An uncrewed catamaran needs a propeller for its starboard thruster, turning clockwise seen from astern when driving ahead. It runs in a duct with a 164 mm bore and should push about 200 N at rest, on 3 N m at 1,600 rpm, with peaks of 6 N m. It mounts on the motor's rotating bell, 63 mm across and 61 mm long. The bell's aft end has two M4 threads 30 mm apart and, at right angles, two 8 mm cooling-water holes 44 mm apart. Ahead, a fixed hub of 70 mm diameter starts 66 mm from that end, with a 61 mm spigot reaching 4 mm back. An outlet grille, 40 mm behind the bell, leaves a 50 mm opening. The water is salt and carries weed. Yearly need: 25.

Twisted blades on a cup-shaped hub would need a costly mould, and 25 a year don't repay one. So it is printed in PA12 powder.

The three right-handed blades sweep 160 mm, 2 mm clear of the duct, with a pitch of 160 mm. At the hub they are about 6 mm thick and 49 mm wide. A third of the thrust, 67 N about 27 mm out, bends the root with 1.8 N m, or roughly 13 MPa; the peak doubles that.

The cup has a 63.5 mm bore that slips over the bell, and a 70 mm outside that continues the fixed hub. It ends 1 mm short of that hub and overlaps its spigot, a stepped gap that keeps weed out.

Two M4 screws on a 4 mm web drive it, each with 200 N at 6 N m. Deep holes let a driver reach them and let the cooling water out. The tail tapers through the grille's opening.

CAD program (CadQuery, mm):

```python
"""Starboard propeller. Right-handed; its cup slips over the rotor.
Z points forward along the shaft, and the bell's aft end lies at Z = -36."""

import math
import cadquery as cq

PROP_R, PROP_PITCH, BLADES, HUB_R = 80, 160, 3, 35
BLADE_ROWS = [(24, 40, 7), (42, 54, 5.5), (58, 60, 4.4), (70, 52, 3.4), (PROP_R - 1.5, 30, 2.4)]  # radius, chord, thickness
BASE_Z = 30
ROTOR_D = 63
ROTOR_Z = (-36, 25)
ROTOR_PITCH = 30
PROP_END_Z = -40
SPINNER_Z = -88
COOLING_PITCH = 44
CLEAR = {3: 3.4, 4: 4.5, 5: 5.5, 6: 6.6, 8: 9, 10: 11, 12: 12.5}
FORE = (1, 0, 0)  # here it points out along the blade


def level(z):
    return cq.Workplane("XY", origin=(0, 0, z))


def propeller_blade():
    sections = []
    for radius, chord, thickness in BLADE_ROWS:
        plane = cq.Plane(origin=(radius, 0, -4), xDir=(0, math.tau * radius, PROP_PITCH), normal=FORE)
        section = (
            cq.Workplane(plane)
            .moveTo(-chord / 2, -0.6)
            .threePointArc((0, -thickness / 2), (chord / 2, -0.6))
            .lineTo(chord / 2, 0.6)
            .threePointArc((0, thickness / 2), (-chord / 2, 0.6))
            .close()
        )
        sections.append(section.val())
    return cq.Workplane(obj=cq.Solid.makeLoft(sections))


blade = propeller_blade()
part = (
    cq.Workplane("XZ")
    .moveTo(8, SPINNER_Z)
    .lineTo(0, SPINNER_Z)
    .lineTo(0, BASE_Z - 1)
    .lineTo(HUB_R, BASE_Z - 1)
    .lineTo(HUB_R, ROTOR_Z[0])
    .tangentArcPoint((8, SPINNER_Z), relative=False)
    .close()
    .revolve(360, (0, 0, 0), (0, 1, 0))
)
for i in range(BLADES):
    part = part.union(blade.rotate((0, 0, 0), (0, 0, 1), 60 + i * 360 / BLADES))

part = (
    part
    .cut(level(ROTOR_Z[0]).circle((ROTOR_D + 0.5) / 2).extrude(BASE_Z - ROTOR_Z[0]))
    .cut(level(ROTOR_Z[0]).rarray(ROTOR_PITCH, 1, 2, 1).circle(CLEAR[4] / 2).extrude(-5))
    .cut(level(PROP_END_Z).rarray(ROTOR_PITCH, 1, 2, 1).circle(9 / 2).extrude(-60))
    .cut(level(ROTOR_Z[0]).rarray(1, COOLING_PITCH, 1, 2).circle(8 / 2).extrude(-60))  # cooling water leaves here
)

result = part
```
